Cooling water enters and leaves the jacket of a vacuum pump through two openings side by side in its iron wall. Please design the single cover that closes both and carries the hose nipples.

Take the point midway between the openings as datum, x horizontal and y up. Each opening is 66 x 62 mm, centred at x = ±45, y = 0. The wall between them separates incoming from outgoing water. M6 threads, 14 mm deep, lie at x = ±30 and ±90, y = ±43. A flat 1 mm rubber gasket goes between.

The two nipples stand at x = ±45, y = 0. Each has an M16 x 1.5 thread and seals under its hexagon with a copper ring, 20 mm outside and 1.5 mm thick.

Pressure is 3 bar at most, flow up to 600 L/h. We have our own iron foundry and machine shop. Plan for 400 a year.

At 3 bar each opening pushes with 0.3 x 66 x 62 = 1,230 N, so the eight screws share 2.5 kN, about 310 N each. The plate must carry that between screw rows 86 mm apart, and is weakest across the nipple holes. There it sees 614 x 27.5 = 16,900 N·mm on about 1,180 mm³, or 14 MPa, which is low for cast iron.

The nipples also need the 12 mm thickness. A spot face 21 mm wide and 1.2 mm deep centres each copper ring and leaves 10.8 mm of M16 x 1.5, seven turns of thread.

The outline is a plain 204 x 110 mm, 12 mm beyond the outer screws on every side. The inner face is flat and presses the gasket onto the wall between the openings too, so water can't pass straight from inlet to outlet. The screw holes are countersunk.

The cover is sand cast in iron and milled all over.

CAD program (FreeCAD, mm):

```python
"""Water cover."""

import FreeCAD as App
import Part
from FreeCAD import Vector

WATER_L = 204
WATER_T = 12
NIPPLE_PITCH = 90
WATER_H = 110
WATER_SCREW_PITCH, WATER_SCREW_ROW = 60, 43  # flush and painted over
WATER_SCREWS = [(k * WATER_SCREW_PITCH / 2, j * WATER_SCREW_ROW) for j in (-1, 1) for k in (-3, -1, 1, 3)]
RING_SEAT_D = 21
RING_SEAT = 1.2
PORT_THREAD = 16
CLEAR = {4: 4.5, 5: 5.5, 6: 6.6, 8: 9, 10: 11, 12: 13.5, 16: 17.5}
SUNK_HEAD = 2.24


def on_face(points, z=0):
    return [Vector(x, y, z) for x, y in points]


NIPPLES = [(i * NIPPLE_PITCH / 2, 0) for i in (-1, 1)]


def drill(shape, places, d, depth):
    return shape.cut([Part.makeCylinder(d / 2, depth, p - Vector(0, 0, depth)) for p in places])


def countersink(shape, places, size, depth):
    head, r = SUNK_HEAD * size / 2, CLEAR[size] / 2
    shape = drill(shape, places, CLEAR[size], depth)
    return shape.cut([Part.makeCone(r, head, head - r, p - Vector(0, 0, head - r)) for p in places])


cover = Part.makeBox(WATER_L, WATER_H, WATER_T, Vector(-WATER_L / 2, -WATER_H / 2, 0))
cover = countersink(cover, on_face(WATER_SCREWS, WATER_T), 6, WATER_T)
cover = drill(cover, on_face(NIPPLES, WATER_T), PORT_THREAD, WATER_T)
cover = drill(cover, on_face(NIPPLES, WATER_T), RING_SEAT_D, RING_SEAT)

result = cover.removeSplitter()
Part.show(result)
```
